- Eight M10 screws hold a robot's cast aluminium forearm housing to its elbow reducer. This part goes under their heads and keeps them from sinking in.
- Datum: the elbow axis and the flat seat inside the housing.
- Seat: 104 mm across, on a wall 12 mm thick.
- Screws: on an 80 mm circle, every 45°, heads 16 mm across, 30 mm long under the head. Each pulls 50 kN.
- At least 12 mm of thread must stay in the reducer.
- The joint must pass 1,020 N m at its peak.
- Dry, purged room; cables run past the heads.
- 300 robots a year, one each.

Under a bare M10 head the bearing area is π/4 x (16² - 11²) = 106 mm², so 50 kN presses with 470 MPa. Cast aluminium yields long before that.

A steel ring 4 mm thick spreads each load at about 45° to a circle of 24 mm. Less the hole, and the bit cut off by the ring's edge, that is some 330 mm² and 150 MPa. It still leaves 30 - 12 - 4 = 14 mm of thread. With the preload kept, friction at 0.15 holds 8 x 50,000 x 0.15 x 0.04 = 2,400 N m, over twice the peak.

One ring is easier to place than eight washers, and it cannot turn with a screw. It is 99 mm outside, which drops into the 104 mm seat, and 54 mm inside, with eight 11 mm holes. S355 plate is laser-cut, tumbled so no burr meets a cable, and zinc-plated.

The model, in build123d:

```python
"""Elbow clamp ring."""

import math
from collections import namedtuple
from build123d import *

PITCH = {3: 0.5, 4: 0.7, 5: 0.8, 6: 1, 8: 1.25, 10: 1.5, 12: 1.75, 16: 2}
TAP_DRILL = {3: 2.5, 4: 3.3, 5: 4.2, 6: 5, 8: 6.8, 10: 8.5, 12: 10.2, 16: 14}
CLEARANCE = {3: 3.4, 4: 4.5, 5: 5.5, 6: 6.6, 8: 9, 10: 11, 12: 13.5, 16: 17.5}
Screws = namedtuple("Screws", "face points m length grip button", defaults=(False,))
Seat = namedtuple("Seat", "name floor d depth lead spigot", defaults=(0, 0))
Land = namedtuple("Land", "name floor depth outline fit", defaults=(None, False))


def facing_y(y, way=1, x=0, z=0):
    return Plane((x, y, z), (-way, 0, 0), (0, way, 0))


def polar(radius, angle):
    return radius * math.cos(math.radians(angle)), radius * math.sin(math.radians(angle))


def ring(d, count, start=0):
    return [polar(d / 2, start + k * 360 / count) for k in range(count)]


def rounded(points, plane=Plane.XY):
    """A polygon; a third number on a point is the radius of that corner."""
    with BuildSketch(plane) as sketch:
        Polygon(*[p[:2] for p in points], align=None)
        for x, y, radius in (p for p in points if len(p) == 3):
            fillet(sketch.vertices().sort_by_distance((x, y, 0))[0], radius)
    return sketch.sketch


def oblong(w, h, radius, plane=Plane.XY):
    with BuildSketch(plane) as sketch:
        RectangleRounded(w, h, radius)
    return sketch.sketch


def spun(points, axis=Plane.XY):
    """A body of revolution through (radius, height) points."""
    with BuildPart() as body:
        revolve(rounded(points, Plane(axis.origin, axis.x_dir, -axis.y_dir)).faces(), Axis(axis.origin, axis.z_dir))
    return body.part


def prism(sketch, way):
    with BuildPart() as body:
        extrude(sketch, Vector(way).length, Vector(way).normalized())
    return body.part


def lead_of(holes):
    return holes.fine or PITCH[holes.d]


def drill_size(holes):
    if holes.kind == "tap":
        return holes.d - holes.fine if holes.fine else TAP_DRILL[holes.d]
    return round(holes.d - 0.2, 1) if holes.kind in ("ream", "gauge") else holes.d


def drill_depth(holes):
    return holes.depth + (2.5 * lead_of(holes) if holes.kind == "tap" else 1.5 if holes.kind == "ream" else 0)


def cutters(cuts):
    """The solids that a list of seats, lands and holes takes away."""
    solids = []
    for cut in cuts:
        if isinstance(cut, Land):
            solids.append(prism(cut.floor * (cut.outline or oblong(2000, 2000, 1)), cut.floor.z_dir * cut.depth))
        elif isinstance(cut, Seat):
            r, s, h, c = cut.d / 2, cut.spigot / 2, cut.depth, cut.lead
            top = [(r, h), (s, h)] if not c else [(r, h), (s - c, h), (s, h - c)] if s else [(r, h - c), (r + c, h), (0, h)]
            solids.append(spun([(s, 0), (r, 0), *top], cut.floor))
        else:
            r, core, deep = cut.d / 2, drill_size(cut) / 2, drill_depth(cut)
            step = [(core, -cut.depth), (core, -deep)] if deep > cut.depth else []
            tip = core * math.tan(math.radians({"spot": 0, "gauge": 31}.get(cut.kind, 20)))
            hole = spun([(0, 1), (r, 1), (r, -cut.depth), *step, (0, -deep - tip)])
            solids += [cut.face.location * Pos(*p) * hole for p in cut.points]
    return solids


def pierced(outline, *holes, opening=None):
    """A flat outline with round holes, each set as (places, diameter)."""
    with BuildSketch() as flat:
        add(outline)
        if opening:
            add(opening, mode=Mode.SUBTRACT)
        for points, d in holes:
            with Locations(*points):
                Circle(d / 2, mode=Mode.SUBTRACT)
    return flat.sketch


def holes_for(screws):
    return screws.points, CLEARANCE[screws.m]


def plate(flat, thickness, cuts=()):
    with BuildPart() as piece:
        extrude(flat, thickness, (0, 0, 1))
        if cuts:
            add(cutters(cuts), mode=Mode.SUBTRACT)
    return piece.part


Cycloid = namedtuple("Cycloid", "name output body flange low high pilot length case_pcd case_m out_pcd out_n out_m grams")
ELBOW_GEARBOX = Cycloid("cycloidal reducer with main bearings and input pinion, 141 to 1, 412 N m", 104, 125, 159, 32, 50, 122, 60, 144, 6, 80, 8, 10, 6300)
CLAMP_T = 4  # steel ring that spreads each screw's 50 kN over the aluminium; the joint holds 2400 N m


def output_screws(unit, face, length, grip):
    return Screws(face, ring(unit.out_pcd, unit.out_n), unit.out_m, length, grip)


HUB_AXIS = facing_y(0)
ELBOW_OUT_SCREWS = output_screws(ELBOW_GEARBOX, HUB_AXIS.offset(ELBOW_GEARBOX.high), 30, 12 + CLAMP_T)
CLAMP_OUT, CLAMP_IN = 9.5, 13  # a clamp ring's edges, from its screws
unit = ELBOW_GEARBOX
screws = ELBOW_OUT_SCREWS

result = plate(pierced(Circle(unit.out_pcd / 2 + CLAMP_OUT), ([(0, 0)], unit.out_pcd - 2 * CLAMP_IN), holes_for(screws)), CLAMP_T)
```
